Design the wheel that drives one rubber track of a small indoor chassis; two per chassis, 100,000 a year. Along the axle, from the track's middle and outboard positive, the hull's wall is at -10.4 mm and the steel drive shaft, 2 mm across and knurled, ends at 4.8 mm. The track is 14.6 mm wide with a web 1.6 mm thick. Its links follow each other every 5.4 mm when stretched, and each has a notch 2 mm long in both edges, open from 5.2 mm outward. Raised connectors stand between the notches. On the inside, a row of guide horns 1.2 mm wide and 1.7 mm high runs along the track's middle. The track pulls with about 1.3 N at rest; the shaft brings 20 N mm running at up to 320 rpm and 90 N mm when stalled. A fall can push the wheel lengthwise with 30 N.

The notches are at the track's edges, so the teeth are too, 1.7 mm thick on two flanges, and they also guide the track sideways. Eleven links of 5.4 mm make a 9.5 mm radius at the middle of the web, so the drum is 8.7 mm in radius. The teeth end at 10.1 mm, just under the web's outer face, and their outer sides are bevelled to lead the track on. At stall the pull is 90 / 9.5 = 9.5 N. Acetal is tough enough for that. The horns reach in to 8.7 - 1.7 = 7 mm, so between the flanges the wheel has a waist 6.8 mm in radius, which clears them by 0.2 mm. It is injection-moulded, with two slides for the waist between the flanges, and cored from the inner side to a barrel wall of 1.3 mm, which the core's draft thins to 1.1 mm towards the inner flange. A 5 mm hub has a 1.95 mm bore that takes the last 12 mm of the shaft. The bore is blind and stops on the shaft's end, which sets the wheel's place. The small bolt heads on the outer face are for looks.

The model, in CadQuery:

```python
"""Sprocket."""

from math import copysign, radians, tan
import cadquery as cq

DRAFT = 1  # degrees, walls
LEAN = tan(radians(DRAFT))
LEAD_IN, BLEND = 0.3, 0.4  # chamfer at a mouth, radius in an inside corner
TRACK_X = 39.5
WEB = 1.6
TEETH, DRUM_R, TIP_R, SPOOL_HALF = 11, 8.7, 10.1, 7.2
TOOTH_T, TOOTH_ROOT, TOOTH_TIP, TOOTH_BEVEL, RIM_T = 1.7, 1.7, 1.1, 0.8, 1.2
BARREL_R, SPOOL_WALL, FACE_RECESS_R = 6.8, 1.3, 4.6
OUTPUT_HUB_D = 5
SHAFT_D = 2
SHAFT_IN = 6.8
SHAFT_L = 37.5
PRESS = 0.05


def turned(points):
    """A solid of revolution about z, from (radius, z) points."""
    return cq.Workplane("XZ").polyline(points).close().revolve(360, (0, 0, 0), (0, 1, 0))


def post(d, root, tip, lean=LEAN):
    """A drafted post or core pin along z, d across at its tip."""
    return turned([(0, root), (d / 2 + abs(tip - root) * lean, root), (d / 2, tip), (0, tip)])


def bore(d, mouth, end, lead=0.2):
    """A straight bore with a lead-in at its mouth."""
    r = d / 2
    return turned([(0, mouth), (r + lead, mouth), (r, mouth + copysign(LEAD_IN, end - mouth)), (r, end), (0, end)])


def spool(hub_d, floor):
    """Two toothed flanges on a barrel that is cored from the inner side up to floor, round a hub."""
    rim = SPOOL_HALF - TOOTH_T - RIM_T
    deep = (floor + SPOOL_HALF) * LEAN
    outside = [(0, SPOOL_HALF), (DRUM_R, SPOOL_HALF), (DRUM_R, rim + 0.1), (BARREL_R, rim - 0.4), (BARREL_R, 0.4 - rim), (DRUM_R, -rim - 0.1), (DRUM_R, -SPOOL_HALF)]
    inside = [(BARREL_R - SPOOL_WALL + deep, -SPOOL_HALF), (BARREL_R - SPOOL_WALL, floor), (hub_d / 2 + deep, floor), (hub_d / 2, -SPOOL_HALF), (0, -SPOOL_HALF)]
    # inside corners: the barrel's two ends and the floor of the core
    body = (
        turned(outside + inside)
        .edges("%CIRCLE")
        .filter(lambda e: abs(e.Center().z) < rim - 0.2 or abs(e.Center().z - floor) < 0.01)
        .fillet(BLEND)
    )
    half = [(DRUM_R - 0.5, TOOTH_ROOT / 2), (DRUM_R + WEB / 2, TOOTH_ROOT / 2), (TIP_R, TOOTH_TIP / 2)]
    tooth = (
        cq.Workplane("XY", origin=(0, 0, SPOOL_HALF - TOOTH_T))
        .polyline([(u, -v) for u, v in half] + half[::-1])
        .close()
        .extrude(TOOTH_T)
    )
    teeth = tooth.mirror("XY", union=True)
    for i in range(TEETH):
        body = body.union(teeth.rotate((0, 0, 0), (0, 0, 1), i * 360 / TEETH))
    knee = TIP_R - TOOTH_BEVEL  # the teeth's outer sides are bevelled, and lead the track on
    return body.intersect(turned([(0, -SPOOL_HALF), (knee, -SPOOL_HALF), (knee + SPOOL_HALF, 0), (knee, SPOOL_HALF), (0, SPOOL_HALF)]))


floor, end = SPOOL_HALF - 0.5, SHAFT_IN + SHAFT_L - TRACK_X
bolt_heads = cq.Workplane("XY", origin=(0, 0, floor)).polarArray(3.3, 0, 360, 6).circle(0.55).extrude(0.4)

result = (
    spool(OUTPUT_HUB_D, floor - SPOOL_WALL)
    .cut(post(2 * FACE_RECESS_R, SPOOL_HALF, floor, 0.3))
    .union(post(3.4, floor, SPOOL_HALF, 0.3))  # hub cap
    .union(bolt_heads)  # dummy bolt heads
    .cut(bore(SHAFT_D - PRESS, -SPOOL_HALF, end, LEAD_IN))  # it stops on the shaft's end
)
```
